- Job: one of four feet under a twin-float pond boat. Ashore it carries the boat; afloat it resists sideways drift.
- It fits under a PVC pipe tee that must not be drilled. Datum: the tee's centre, with the float's axis level.
- The tee's body is 63 mm across and free for 67 mm between two 66 mm sockets. A third 66 mm socket points up and starts 33.5 mm above the axis.
- Probes nearby hang to 104 mm below the axis and must not touch firm ground. Draught limits the foot to 135 mm below it.
- On uneven ground one foot can carry 65 N while someone leans on the bow, or 38 N with about 19 N sideways when the boat is dragged.
- Pond water, mud, sun.
- Yearly need: 20.

A foot that grips a round tee without a hole needs a fitted saddle, and with a tapered blade below it this is a shape for printing in nylon powder. It is glued to the tee.

The saddle is 2 mm thick with a 63.2 mm seat. It is 63 mm long underneath, so it clears each socket by 2 mm. It narrows to two arms, 20 mm long at their tops, which rise 8 mm above the axis and hold the tee from both sides.

The sole lies 115 mm below the axis, 11 mm under the probes. Going deeper would only lengthen the lever. The blade tapers from 60 x 8 mm to 36 x 5 mm. A 19 N side load bends it to about 4 MPa, little for nylon, and 65 N straight down adds less than 1 MPa. The 50 x 14 mm sole spreads the weight on soft soil, and its lower edge is rounded.

The model, in build123d:

```python
"""Skeg. The origin is the tee's centre. The saddle lies between the tee's sockets, and its arms beside the branch."""

from build123d import *

AXIS_Z = 115  # height of the float's axis above the sole; the water stands about 10 above the axis
CEMENT = 0.2  # play across the seat on the tee, filled with epoxy
FITTING_OD = 63
SKEG_ROOT, SKEG_TIP, SKEG_RAKE = (60, 8), (36, 5), 8  # chord and thickness
SKEG_SOLE, SKEG_SADDLE, SKEG_ARM, SKEG_WALL = (50, 14, 3), (64, 20), 8, 2  # the outline's length 1 below the saddle, which leaves 63 at its underside, and at the arms' tops
ALONG_X = Rot(0, 90, 0)
ON_BASE = (Align.CENTER, Align.CENTER, Align.MIN)
CUT = Mode.SUBTRACT


def rod(d, z0, z1, mode=Mode.ADD):
    """A cylinder from z0 to z1 at each current location."""
    with Locations((0, 0, z0)):
        Cylinder(d / 2, z1 - z0, align=ON_BASE, mode=mode)


def block(x, y, z, mode=Mode.ADD):
    """A box between two values along each axis at each current location."""
    with Locations((sum(x) / 2, sum(y) / 2, sum(z) / 2)):
        Box(x[1] - x[0], y[1] - y[0], z[1] - z[0], mode=mode)


def both(size):
    return (-size / 2, size / 2)


def section(points):
    """A closed outline of (x, z) points, to revolve about z or extrude along y."""
    return Face(Wire.make_polygon([(x, 0, z) for x, z in points]))


seat, (below, arms), (sole_l, sole_w, sole_t) = (FITTING_OD + CEMENT) / 2, SKEG_SADDLE, SKEG_SOLE
outside = seat + SKEG_WALL
with BuildPart() as part:
    with BuildSketch(Plane.YZ):
        Circle(outside)
        Rectangle(2 * outside, outside, align=(Align.CENTER, Align.MIN))
    extrude(amount=below / 2, both=True)
    extrude(section([(-below / 2, -outside - 1), (below / 2, -outside - 1), (arms / 2, SKEG_ARM), (-arms / 2, SKEG_ARM)]), outside + 1, both=True, mode=Mode.INTERSECT)
    for (chord, thickness), x, z in ((SKEG_ROOT, 0, -seat), (SKEG_TIP, SKEG_RAKE, sole_t - AXIS_Z)):
        with BuildSketch(Plane.XY.offset(z)):
            with Locations((x, 0)):
                Ellipse(chord / 2, thickness / 2)
    loft()
    with BuildSketch(Plane.XY.offset(-AXIS_Z)):
        with Locations((SKEG_RAKE, 0)):
            SlotOverall(sole_l, sole_w)
    extrude(amount=sole_t)
    fillet(part.edges().group_by(Axis.Z)[0], sole_t / 2)
    with Locations(ALONG_X):
        rod(2 * seat, *both(below), CUT)
    block(both(below), both(2 * seat), (0, SKEG_ARM), CUT)

result = part.part
```
